- Carries a stabilised camera mount on rubber dampers. 60 a year.
- Datum: the pan axis.
- Dampers: four from below at x = ±52, y = ±48, each with an M3 thread. They stand on a fixed frame with an opening 126 mm across.
- Pan motor: 47 mm across, hangs underneath by four M3 screws on a 30 mm circle at 45 degrees. Its shaft is hollow: the leads of the other two motors, the camera and its sensor come up through the centre in a grommet for a 12 mm hole. Its own lead leaves at its side and comes up beside the centre, at about x = -42, y = 0.
- Fixed hexagonal posts, 8 mm across flats, stand at x = ±67, y = ±62. The part must stay captive on them if every damper tears, yet move 2 mm freely.
- On top: a controller with M3 threads at x = ±18, y = 48.
- Below: a stop post with an M3 thread at x = 0, y = -48.
- Load: 1.4 kg hanging at the centre, ten times that in a hard landing.

Dampers and posts lie almost on the same diagonals, so two crossed arms 14 mm wide join everything: motor, dampers and posts. I cut the plate by laser from 2 mm 7075-T6.

In a hard landing each damper takes about 34 N. From the edge of the 48 mm centre disc the lever is 47 mm, so an arm sees 1,600 N·mm and about 170 MPa. 7075-T6 yields at about 500, while a soft bending grade would be near its limit.

Each arm ends in a 22 mm ear with a 14 mm hole round its post. The post measures 9.2 mm over its corners, which leaves 2.4 mm on every side for the dampers to work. If they tear, the arms come to rest on the frame, since they reach well past its opening, and the ears keep the plate in place.

Two bars 10 mm wide join the arms at front and back. One takes the stop post, the other the controller.

The part in build123d (millimetres):

```python
"""Cradle plate."""

from math import cos, radians, sin
from build123d import *

M3_CLEAR = 3.4
PLATE_T = 2
VIDEO = (56, 42, 30)
MODEM = (50, 28, 13)
EYEBALL = (22, 24, 26)
RECEIVER = (24, 34, 10)
UNIT_SCREWS = {VIDEO: (40, 0), MODEM: (36, 0), EYEBALL: (12, 0), RECEIVER: (0, 22)}
RAIL_X = 77.5
CARRIER_Y = 62
HANGER_SCREWS = 21
DROP_POSTS = (2 * RAIL_X - HANGER_SCREWS, 2 * CARRIER_Y)
DAMPERS = (104, 96)
CRADLE_R, CRADLE_ARM, CRADLE_BAR, EAR_D, EAR_HOLE = 24, 14, 10, 22, 14
STEADY, STEADY_AT = (50, 40, 14), (0, DAMPERS[1] / 2)  # gimbal controller
UNIT_SCREWS[STEADY] = (36, 0)
GIMBAL_PCD = 30
YOKE_BORE = 12
PAN_STOP_R = DAMPERS[1] / 2


def grid(x, y):
    """The corners of a pattern x by y; two points if one of them is 0."""
    return sorted({(i * x / 2, j * y / 2) for i in (-1, 1) for j in (-1, 1)})


def polar(r, angles):
    return [(r * cos(radians(a)), r * sin(radians(a))) for a in angles]


def shifted(points, by):
    return [(x + by[0], y + by[1]) for x, y in points]


def filled(sketch, vertex):
    """How many degrees round a vertex the material fills."""
    return 15 * sum(face.is_inside(Vector(vertex) + Vector(x, y)) for face in sketch.faces() for x, y in polar(0.1, range(3, 360, 15)))


def inner_corners(sketch):
    return [v for v in sketch.vertices() if filled(sketch, v) > 200]


GIMBAL_HOLES = polar(GIMBAL_PCD / 2, (45, 135, 225, 315))


def unit_holes(size, at):
    return shifted(grid(*UNIT_SCREWS[size]), at)


CRADLE_HOLES = [*grid(*DAMPERS), *GIMBAL_HOLES, *unit_holes(STEADY, STEADY_AT), (0, -PAN_STOP_R)]


def cradle_sketch():
    with BuildSketch() as s:
        Circle(CRADLE_R)
        for post in grid(*DROP_POSTS)[:2]:
            SlotCenterPoint((0, 0), post, CRADLE_ARM)
        with Locations(*grid(0, DAMPERS[1])):
            Rectangle(DAMPERS[0], CRADLE_BAR)
        with Locations(*grid(*DROP_POSTS)):
            Circle(EAR_D / 2)
        fillet(inner_corners(s), 3)
        with Locations(*grid(*DROP_POSTS)):
            Circle(EAR_HOLE / 2, mode=Mode.SUBTRACT)
        Circle(YOKE_BORE / 2, mode=Mode.SUBTRACT)
    return s.sketch


outline = cradle_sketch()
holes = CRADLE_HOLES
thickness = PLATE_T

with BuildPart() as p:
    extrude(outline, thickness)
    with Locations(*holes):
        Hole(M3_CLEAR / 2)

result = p.part
```
